We need the diagonal for the wide faces of a 2.5 m lattice module, used in the columns and beams of an outdoor concrete printer. Two 40 mm square chords run parallel with 420 mm clear between them. Cross frames divide the face into bays with 446 mm clear along the chords. One diagonal goes in each bay, on the chords' centre plane, and it must not touch the frames. The worst face carries 6 kN of shear, in either direction. The modules stand in rain and cement dust for years, so rust inside closed sections counts too. Quantity: 840 a year.

The diagonal has to fill a 420 x 446 mm bay and take push as well as pull. I use S235 square tube, 20 x 20 x 2, mitre-sawn and welded between the chords.

At 42 degrees from square to the chords, the tube takes up 405 mm along them, which leaves about 20 mm to each frame. At 45 degrees it would need 448 mm and foul them.

The 6 kN shear becomes 6/cos 42° = 8.1 kN along the tube. A cut through a vent, parallel to the mitre, leaves 117 mm² square to the load: 69 MPa. In push, the full 137 mm² yields at 32 kN, before the 565 mm length reaches its elastic buckling load.

Both mitres are the same 42 degrees, so one saw setting serves all 840. The welded module is hot-dip galvanised to protect the inside. Two 10 mm vents let zinc in and air out. Each sits in the wall that ends in its mitre's sharp tip, with its centre 12 mm from that tip, so the two lie in opposite walls. In one side wall, 45 mm from the ends on the centre line, they would leave a pocket about 40 mm long beyond each one, where trapped air can keep the zinc off and rainwater then stands, so the tube could rust inside at its welds. The module hangs in the bath with its chords within 40 degrees of upright, which makes the tips each tube's highest and lowest points. The 7 mm of wall between hole and tip is room for the weld. It can still hold back about 5 mm of air in the bath, and of rainwater in a level beam, so some rust can still start there.

The part in CadQuery (millimetres):

```python
"""Long brace. The diagonal of a truss face 500 wide over its chords, mitred against both. The origin is the tube's middle; x runs along the tube."""

import math
import cadquery as cq

MODULE, BAYS, DEPTH, COLUMN_W, BEAM_W = 2500, 5, 500, 300, 350
CHORD = 40
BRACE, BRACE_WALL, BRACE_R = 20, 2, 3
BRACE_ANGLE = {DEPTH: 42, BEAM_W: 55, COLUMN_W: 60}  # by the width of the face
VENT_D, VENT_TIP = 10, 12  # galvanising vents in the braces: diameter, centre to the mitre's sharp tip
FRAME_FLANGE = 45
FRAME_PITCH = (MODULE - FRAME_FLANGE) / BAYS


def brace_length(face):
    return (face - 2 * CHORD) / math.cos(math.radians(BRACE_ANGLE[face]))


def brace_vents(face):
    """Each lies in the wall that ends in its mitre's sharp tip."""
    tip = brace_length(face) / 2 + BRACE / 2 * math.tan(math.radians(BRACE_ANGLE[face]))
    return [(side * (tip - VENT_TIP), side * BRACE / 2, 0) for side in (-1, 1)]


face = DEPTH

bore = (
    cq.Workplane("XY")
    .box(2 * brace_length(face), BRACE - 2 * BRACE_WALL, BRACE - 2 * BRACE_WALL)
    .edges("|X")
    .fillet(BRACE_R - BRACE_WALL)
)
mitres = (
    cq.Workplane("XY")
    .box(face - 2 * CHORD, 2 * FRAME_PITCH, 2 * BRACE)
    .rotate((0, 0, 0), (0, 0, 1), -BRACE_ANGLE[face])
)
brace = (
    cq.Workplane("XY")
    .box(2 * brace_length(face), BRACE, BRACE)
    .edges("|X")
    .fillet(BRACE_R)
    .cut(bore)
    .intersect(mitres)
)
for vent in brace_vents(face):
    brace = brace.cut(
        cq.Workplane("XZ", origin=vent).circle(VENT_D / 2).extrude(3 * BRACE_WALL / 2, both=True)
    )

result = brace
```
